- Two of these hold a robot's upper deck 75 above its main deck.
- Datum: the post's axis and its top face. Each deck is 2 thick and is held by one M6 x 12 screw on that axis, from above and from below.
- A corner bracket, 20 wide with 28 legs, steadies the upper deck. Its upright leg lies on the post's rear face and is held by an M5 screw 17 below the top. Two tabs on that leg, 5.8 wide, 2 high and 1.5 deep, at 8 and 26 below the top, must sink into the post.
- Load: 50 N on the upper deck, sideways or down on its edge 107 behind the axis; at worst all on one post.
- Needed: 3,000 a year. Later owners may want to fix other things to it.

A stock 20 x 20 slotted profile in 6063-T6 already has what the bracket needs. Its 6.2 slot takes the 5.8 tabs and a sliding M5 nut with no milling, and the other three slots stay free for the owner. So the post is only sawn to 75 and tapped.

The profile's core hole is 5, the tapping size for M6. Both ends are tapped 14 deep; each screw enters by 12 - 2 = 10, so it can't bottom.

Down on the deck's edge, 50 N acts 107 - 10 = 97 behind the post's rear face, about which the post would tip: 4,850 N mm. The screw, 10 from that face, must hold 485 N, which is little for M6. A slimmer post would shorten that lever.

It is anodised black, with the threads masked.

The part in CadQuery (millimetres):

```python
"""Post. It stands on z = 0, on its axis; the brief's datum, the top face, is at z = 75."""

import cadquery as cq

PITCH = {2: 0.4, 2.5: 0.45, 3: 0.5, 4: 0.7, 5: 0.8, 6: 1}
POST = 20
POST_H = 75
POST_TAP_L = 14
SLOT_W, SLOT_LIP, SLOT_ROOM, POST_CORE = 6.2, 1.6, 11, 8  # 20 x 20 profile, slot 6


def make_post():
    lip, core, room = POST / 2 - SLOT_LIP, POST_CORE / 2, SLOT_ROOM / 2
    slot = [(POST / 2, SLOT_W / 2), (lip, SLOT_W / 2), (lip, room), (room + 1.1, room), (core, core - 1.1)]
    groove = cq.Workplane("XY").polyline(slot + [(x, -y) for x, y in slot[::-1]]).close().extrude(POST_H)

    post = cq.Workplane("XY").box(POST, POST, POST_H, centered=(True, True, False)).edges("|Z").fillet(1.5)
    for i in range(4):
        post = post.cut(groove.rotate((0, 0, 0), (0, 0, 1), 90 * i))

    return (
        post.faces(">Z").workplane().hole(6 - PITCH[6])
        .faces(">Z").workplane().hole(6, POST_TAP_L)
        .faces("<Z").workplane().hole(6, POST_TAP_L)
    )


result = make_post()
```
